Each long finger of a powered glove sits in a soft sheath. This is the sheath's back half, which carries the holders of an air tube and passes their pull to the finger. Datum: the middle of the first holder, on the outer face.

- Finger: up to 64 mm round, resting in a curve whose outer face has a radius of 72.7 mm.
- Holders: five, 16 mm wide, every 15° (19 mm) along the back; the last is at the fingertip, and the sheath ends 9.5 mm beyond its middle. Each stands on a stiff sole, whose stitches hold the back over 3.8 mm of its length. Under the last holder they reach from 6.9 mm behind its middle to 4.5 mm beyond it, and the sole ends 7.4 mm beyond it.
- At the fist the finger bends 95° further, about an axis 10.5 mm below the back. The back must follow.
- A palm half closes the sheath, 21 mm deep over all; the two are joined along both sides and round the tip.
- The mouth joins a stretch piece over the knuckle.
- 60,000 a year.

From rest to fist the back grows by 95° × 10.5 mm = 17.4 mm, about 23 % of the 76 mm between the first and last holder. The soles' stitches hold 20 mm of that fast, so the other 56 mm must stretch by about 31 %. Faced neoprene, 2 mm thick, can follow that and cushions the holders. The panel is cut flat and set to shape by heat on a last in the resting curve, so it starts without tension there.

The back is flat across, because the holders are flat and 16 mm wide. The sheath is 25 mm wide outside, with edges rounded to 5.5 mm, and ends in a round tip. With the palm half it gives 64 mm round inside.

The side seam lies in one plane. It is 14.5 mm below the crown at mid-length and 5.5 mm where the tip begins, so the overlock follows one flat line up one side, round the tip and down the other. It can't be sewn in one run: at the tip the back ends 6.9 mm beyond the last holder's middle, 0.5 mm short of the sole's end, and the seam lies under the sole. The tip is overlocked first, the last sole is sewn on while the sides are still open, and the sides are closed after that. The panel reaches 5 mm behind the middle of the first holder, and the knuckle piece laps under it there to be sewn on.

The model, in build123d:

```python
"""Finger stall. Carries the clips' bases. Nothing ties them together but its stretch, so that it lengthens over the joints as the finger's skin does.

The clips are the brief's holders, and their bases the soles. The origin is the centre of the back's curve, with z up through the middle of its length and y toward the fingertip.
The brief's datum, the middle of the first holder on the outer face, lies at y = -35.0, z = 63.7."""

from functools import cache
from math import cos, degrees, radians, sin
from build123d import *

CLOTH = 2
BITE = 0.4
NECK = 4.2
FOLDS = 4
GROUPS = {"hand": (7, 18), "short hand": (7, 14.4), "finger": (15, 14.4), "thumb": (20, 18)}
DIGITS = {
    "thumb": ((17, -21, 15), (2, 3, -55), "hand", (-125, -135, -120), "thumb", 38, 0),
    "index": ((76, -4, 47), (5, 15, 8), "short hand", (-127, -80), "finger", 31, 5),
    "middle": ((107, -5, 43), (-9, 17, 2), "hand", (90, 100), "finger", 38, -19),
    "ring": ((125, -17, 36), (-14, 20, 10), "hand", (35, 155), "finger", 25, -10),
    "little": ((150, -22, 29), (-20, 19, 15), "hand", (60, 85), "finger", 25, -22),
}
SECTIONS = {"thumb": ((1, 45), (2, 85)), **dict.fromkeys(("index", "middle", "ring"), ((2, 90), (3, 110))), "little": ((2, 85), (2, 95))}
FINGERS = list(DIGITS)[1:]
CLIP_FOOT = 14.5
STALL_W, STALL_EDGE_R, TIP_REACH = 25, 5.5, 9.5
STALLS = {"Finger": (21, 14.5), "Little": (21, 10), "Thumb": (23, 11)}
SIZE = {**dict.fromkeys(FINGERS, "Finger"), "little": "Little", "thumb": "Thumb"}
STALL_LAP = 5  # its back reaches so far behind its first clip
THUMB_ROOT_L = 18.5


def rounded(corners, plane=Plane.XY):
    """A face through corners (x, y, radius), anticlockwise."""
    with BuildSketch(plane) as outline:
        Polygon(*[c[:2] for c in corners], align=None)
        for x, y, radius in corners:
            if radius:
                fillet(outline.vertices().sort_by_distance((x, y, 0))[0], radius)
    return outline.sketch


def level(z):
    return Plane.XY.offset(z)


def across(y):
    """The plane at y whose x is X and whose y is Z."""
    return Plane.XZ.offset(-y)


def roots(kind):
    """From a clip's middle, the frames at a group's inner roots, which share its bend, and at the next clip: y ahead, z away from the hand."""
    bend, length = GROUPS[kind]
    half_turn, frames, here = Rot(X=-bend / (FOLDS - 1) / 2), [], Pos(0, NECK)
    for _ in range(FOLDS - 1):
        frames.append(here * Pos(0, length / FOLDS) * half_turn)
        here = frames[-1] * half_turn
    return [*frames, here * Pos(0, length / FOLDS + NECK)]


SOLE = Pos(0, 0, BITE - CLIP_FOOT)


def stall_arc(digit):
    """Radius of the stall's back, its depth, and the angle from its middle to its first clip (the thumb's root) and to the centre of its round tip."""
    kind, count = DIGITS[digit][4], sum(count for count, _ in SECTIONS[digit])
    bend = GROUPS[kind][0]
    radius = (roots(kind)[-1] * SOLE).position.sub(SOLE.position).length / 2 / sin(radians(bend / 2))
    more = TIP_REACH - STALL_W / 2 + (THUMB_ROOT_L - STALL_LAP) * (digit == "thumb")
    return radius, STALLS[SIZE[digit]][0], ((count - 1) * bend + degrees(more / radius)) / 2


@cache
def stall_body(digit, shrink=0):
    """The solid in a stall's outer face, or its last: a flat back, a round belly and a round tip, and longer than the stall at its mouth."""
    (radius, depth, half), r = stall_arc(digit), STALL_W / 2
    outline = [(0, radius - depth + shrink, 0), (r - shrink, radius - depth + shrink, r - shrink - 0.5), (r - shrink, radius - shrink, STALL_EDGE_R - shrink), (0, radius - shrink, 0)]
    side = Rot(X=-half) * rounded(outline, Plane.XZ)
    with BuildPart() as body:
        revolve(side, Axis.X, 2 * half + 30)
        revolve(side, Axis.Z.located(Rot(X=-half)), 90)
        mirror(about=Plane.YZ)
    return body.part


def stall_cuts(digit):
    """The height of the side seams, and the angle from the stall's middle to its mouth."""
    radius, _, half = stall_arc(digit)
    return radius - STALLS[SIZE[digit]][1], half + degrees(STALL_LAP / radius)


def stall_panel(digit, keep):
    """Its sides run up to the root; under the finger its mouth is cut back, level with the tip."""
    (seam, mouth), (radius, depth, half), r = stall_cuts(digit), stall_arc(digit), STALL_W / 2
    with BuildPart() as panel:
        add(stall_body(digit))
        add(stall_body(digit, CLOTH), mode=Mode.SUBTRACT)
        split(bisect_by=across(-radius * sin(radians(mouth))), keep=Keep.BOTTOM)
        split(bisect_by=level((radius - depth + r) * cos(radians(half)) - r - BITE))
        split(bisect_by=level(seam), keep=keep)
    return panel.part


digit = "middle"

result = stall_panel(digit, Keep.TOP)
```
